A cam lock in a freezer door must still turn after the door has been filled with liquid foam, so 2,000 times a year a space has to be kept free behind it. Taking depths from the door's inner face and the rest from the lock's axis, a steel backing plate has its rear face at 38.2 mm and covers 31 mm left, 75 mm right and 60 mm up and down, and the door's side skin, slotted for the cam, stands 33.2 mm left. The 46 mm cam swings from straight down to the left at depths of 21 to 25 mm, its screw head reaches back to 17 mm, and the lock's nut takes 12.7 mm round the axis; a fitter reaches them from behind through an opening in the door's liner, 29 mm wide and 63 mm high with 10 mm corners, centred 17 mm below the axis.

Backing plate and side skin already close two sides of the space. The box therefore has only a rear wall, a top, a bottom and a right wall, and its open edges are taped to those two. Between the plate's edge and the side skin, though, a slit 2.2 mm wide and 3 mm deep runs past the box's top and bottom, and foam would creep in along it. It is therefore filled with sealant at both places, flush with the plate's rear face, before the box is taped on. The box is laser cut from 1 mm galvanised steel and folded; hidden in the foam, it needs no paint.

It is 81 mm high, 57.2 mm wide and 25.2 mm deep. The bottom's inside lies 56 mm below the axis, 10 mm clear of the hanging cam. The right wall leaves about 10 mm beside the nut. The rear wall's inside is at a depth of 14 mm, 3 mm behind the screw head, and about 12 mm remains behind the box for insulation.

The rear wall has the same 29 x 63 mm opening as the liner. The box alone can't keep foam out there: while the door is filled, a close-fitting plug with release agent stands through both openings, and is pulled out once the foam has set. It reaches from the liner to a depth of 20 mm, 6 mm past the rear wall's inside, so that it still fills the opening if the box sits a little deeper. The lock is fitted only afterwards, and isn't in its way. With the cam hanging down, the nut and the whole cam pass straight through both openings. The corners are relieved by 3 mm for folding, and tape covers these gaps too. Sealant and plug are no part of the box, and the model below doesn't show them.

CAD program (build123d, mm):

```python
"""Lock box, drawn in its place in the door.

x is the depth from the door's inner face, y runs to the right as seen from the front, and z up.
The lock's axis is at y = -291, z = 0.
"""

from build123d import *

SKIN = 0.8
SHEET = 1
DOOR_T = 42
DOOR_LEFT = -325
LOCK_Y = -291
CAM_L = 46
BACKING_T = 3  # behind handle and lock
LOCK_ROOM = ((DOOR_T - 29, DOOR_T - SKIN - BACKING_T), (DOOR_LEFT + SKIN, LOCK_Y + 24), (-CAM_L - 11, 24))
HATCH, HATCH_R, HATCH_AT = (29, 63), 10, (LOCK_Y, -17)  # in the liner, behind the lock


def block(x, y, z, mode=Mode.ADD):
    with Locations((x[0], y[0], z[0])):
        Box(x[1] - x[0], y[1] - y[0], z[1] - z[0], align=Align.MIN, mode=mode)


def pad(size, radius, ends, centre=(0, 0), plane=Plane.XY, mode=Mode.ADD, taper=0):
    with BuildSketch(plane.offset(ends[0])) as section, Locations(centre):
        RectangleRounded(*size, radius)
    extrude(section.sketch, ends[1] - ends[0], taper=taper, mode=mode)


def window(size, radius, ends, centre=(0, 0), plane=Plane.XY, taper=0):
    pad(size, radius, ends, centre, plane, Mode.SUBTRACT, taper)


def fold(plane, corners, ends, t=SHEET, radius=None):
    """Folded sheet that lies to the left of the line through the corners."""
    near = [Vector(c) for c in corners]
    left = [Vector(0, 0, 1).cross(b - a).normalized() for a, b in zip(near, near[1:])]
    far = [p + (m + n) * t / (1 + m.dot(n)) for p, m, n in zip(near, left[:1] + left, left + left[-1:])]
    with BuildSketch(plane.offset(ends[0])) as section:
        Polygon(near + far[::-1], align=None)
        for m, n, p, q in zip(left, left[1:], near[1:], far[1:]):
            for corner, extra in zip((q, p) if m.cross(n).Z > 0 else (p, q), (0, t)):
                fillet(section.vertices().sort_by_distance(corner)[0], (radius or t) + extra)
    extrude(section.sketch, ends[1] - ends[0], dir=plane.z_dir)


with BuildPart() as cup:  # taped on all round, over sealant in the slit beside the backing plate
    (x0, x1), (y0, y1), (z0, z1) = LOCK_ROOM
    fold(Plane.XZ, [(x1, z1), (x0, z1), (x0, z0), (x1, z0)], (3 * SHEET - y1, -y0))
    fold(Plane.XY, [(x1, y1), (x0, y1), (x0, y0)], (z0 + 3 * SHEET, z1 - 3 * SHEET))
    block((x0 + 3 * SHEET, x1), (y1 - SHEET, y1), (z0, z1))
    for z in (z0, z1 - SHEET):
        block((x0 + 3 * SHEET, x1), (y0, y1 - SHEET - 0.3), (z, z + SHEET))
    window(HATCH, HATCH_R, (x0, x0 + SHEET), HATCH_AT, Plane.YZ)  # a plug fills it during foaming

result = cup.part
```
